A solvent valve travels above a mains power supply in a laboratory instrument. Its drips must be caught on the shelf between them. 800 a year.

Datum: centre of the 12 mm drain hole in the shelf, on the shelf's top; x right, y back, in mm.

- The valve, with its ports, sweeps x 0 to 230, y -2 to 18.
- Free space: x -23 to 233, y -12 to 29.5, but only to y 27.5 left of x 1. Height 9.5, limited by a belt idler.
- Three 4.2 mm standoffs rise 6.5 above the shelf at (21.5, 20), (40.5, 20) and (215, 21). The first two carry a switch; an M3 screw in the third may hold the tray.
- Two screw heads, 8 wide and 3.6 high, stand at (44, 8) and (194, 8).
- Hold 25 mL if the drain is slow. Drain into a 6 mm bore hose below the shelf.
- Organic solvents.

Nothing may leak through the floor, so the tray is one PP moulding with no seams. Walls and floor are 2 mm, drafted 1° to leave the mould, and the gate is on the front rim.

It measures 240.5 × 39.3 mm and 9 mm high, which covers the valve's sweep and stays 0.5 mm under the idler. The left rear corner is stepped in to clear the narrower space there.

The standoffs would need holes in the floor. I raise each hole in an 8.5 mm wide chimney to the standoff's top, 4.5 mm above the wet floor. Up to that level the tray holds about 35 mL. The supply's screw heads are covered by closed domes with 4 mm of room inside, so they need no holes.

The outer two standoffs are 193.5 mm apart, and round holes would allow an error of 0.3 mm; if PP's shrinkage varies by 0.3%, that is 0.6 mm, and the tray might not go over all three. So the third hole is a slot 6.5 mm long in x, in a chimney 10.5 mm long, which allows 1.3 mm. A 9 mm washer, 0.8 mm thick, under an M3 button-head screw covers the slot. The screw's head ends 8.95 mm above the shelf; a pan head would pass the 9.5 mm limit.

The drain is a moulded 7 mm spigot with a 4.5 mm bore, reaching 14 mm below the shelf's top for the hose. It has no barb and narrows towards its end, so the hose needs a clamp: if it slips off, solvent runs down beside the mains supply. The floor is flat, so a film of liquid will stay behind.

The model, in FreeCAD:

```python
"""Drip tray. Lies under the valve's whole travel and over the mains supply. Domes cover the supply's screws, and the standoffs pass in chimneys.
The origin is the instrument's: the brief's datum lies at (105, 399, 293), with x and y the same way and z up."""

import math
import FreeCAD as App
import Part
from FreeCAD import Vector

DEPTH = 430
SHEET = 1.5
DRAFT = 1
REAR = DEPTH - SHEET  # inside of the rear panels
SHELF_Z = 293
DRAIN_SPIGOT = 7
WEEP_HOLE = (399, 140)
DRIP_X, DRIP_Y, DRIP_TOP, DRIP_WALL, DRIP_SEAT = (97, 337.5), (389, REAR - 0.2), SHELF_Z + 9, 2, SHELF_Z + 6.5
DRIP_DRAIN, DRIP_SCREW = (105, WEEP_HOLE[0]), (320, 420)
DRIP_SLOT = 2  # draws out the screw's hole in x, for the scatter of PP's shrinkage
X_SWITCH = (136, 419)
SUPPLY, SUPPLY_SCREWS = (224, 407), [(-75, 0), (75, 0)]


def outline_wire(outline, z, inset=0):
    """A polygon, counterclockwise and drawn in by inset; a third number rounds that corner."""
    points = [Vector(p[0], p[1], z) for p in outline]
    corners = []
    for i, p in enumerate(points):
        before = (p - points[i - 1]).normalize()
        after = (points[(i + 1) % len(points)] - p).normalize()
        n1, n2 = Vector(-before.y, before.x, 0), Vector(-after.y, after.x, 0)  # into the polygon
        radius = outline[i][2] - inset if len(outline[i]) > 2 else 0
        centre = p + (n1 + n2) * ((inset + radius) / (1 + n1.dot(n2)))
        corners.append((centre - n1 * radius, centre - (n1 + n2).normalize() * radius, centre - n2 * radius))
    edges = []
    for i, (start, middle, end) in enumerate(corners):
        if len(outline[i]) > 2:
            edges.append(Part.Arc(start, middle, end).toShape())
        edges.append(Part.LineSegment(end, corners[(i + 1) % len(corners)][0]).toShape())
    return Part.Wire(edges)


def drafted(outline, top, height, angle):
    """An extrusion down from top that narrows by the draft angle."""
    inset = height * math.tan(math.radians(angle))
    return Part.makeLoft([outline_wire(outline, top), outline_wire(outline, top - height, inset)], True, True)


def bosses(way, seat, points, d, height):
    """Drafted pins that stand on seat and point that way, "+Z" or "-Z"."""
    axis = Vector(0, 0, int(way[0] + "1"))
    foot = d / 2 + height * math.tan(math.radians(DRAFT))
    return [Part.makeCone(foot, d / 2, height, Vector(x, y, seat), axis) for x, y in points]


SWITCH_EARS = [(-9.5, 0), (9.5, 0)]
DRIP_POSTS = [(X_SWITCH[0] + x, X_SWITCH[1]) for x, _ in SWITCH_EARS]


def slotted_boss(way, seat, d, height):
    """A drafted pin at the tray's screw, d wide at its tip and drawn out in x."""
    sections = []
    x, y = DRIP_SCREW
    x1, x2 = x - DRIP_SLOT / 2, x + DRIP_SLOT / 2
    for along, wide in ((0, d + 2 * height * math.tan(math.radians(DRAFT))), (height, d)):
        z, r = seat + int(way[0] + "1") * along, wide / 2
        sections.append(Part.Wire([
            Part.LineSegment(Vector(x1, y - r, z), Vector(x2, y - r, z)).toShape(),
            Part.Arc(Vector(x2, y - r, z), Vector(x2 + r, y, z), Vector(x2, y + r, z)).toShape(),
            Part.LineSegment(Vector(x2, y + r, z), Vector(x1, y + r, z)).toShape(),
            Part.Arc(Vector(x1, y + r, z), Vector(x1 - r, y, z), Vector(x1, y - r, z)).toShape(),
        ]))
    return Part.makeLoft(sections, True, True)


def drip_holes():
    holes = bosses("-Z", SHELF_Z + DRIP_WALL, [DRIP_DRAIN], 4.5, DRIP_WALL + 14)
    holes += bosses("-Z", DRIP_SEAT, DRIP_POSTS, 4.5, DRIP_SEAT - SHELF_Z)
    holes.append(slotted_boss("-Z", DRIP_SEAT, 4.5, DRIP_SEAT - SHELF_Z))
    return holes


(left, right), (front, back), step = DRIP_X, DRIP_Y, (107, REAR - 2.5)
screws = [(SUPPLY[0] + x, SUPPLY[1] + y) for x, y in SUPPLY_SCREWS]
shells = []
for w in (0, DRIP_WALL):
    outline = [(left + w, front + w, 3 - w), (right - w, front + w, 3 - w), (right - w, back - w, 3 - w), (step[0] + 8 + w / 4, back - w), (step[0] + w / 4, step[1] - w), (left + w, step[1] - w, 3 - w)]
    shells.append(drafted(outline, DRIP_TOP, DRIP_TOP - SHELF_Z - w, DRAFT))
tray = shells[0].cut(shells[1])

pins = bosses("+Z", SHELF_Z + 1, DRIP_POSTS, 8.5, DRIP_SEAT - SHELF_Z - 1)
pins.append(slotted_boss("+Z", SHELF_Z + 1, 8.5, DRIP_SEAT - SHELF_Z - 1))
pins += bosses("+Z", SHELF_Z + 1, screws, 13.5, 5)
pins += bosses("-Z", SHELF_Z + 1, [DRIP_DRAIN], DRAIN_SPIGOT, 15)
for pin in pins:
    tray = tray.fuse(pin)
for hole in bosses("+Z", SHELF_Z, screws, 9.5, 4) + drip_holes():
    tray = tray.cut(hole)

result = tray.removeSplitter()
Part.show(result)
```
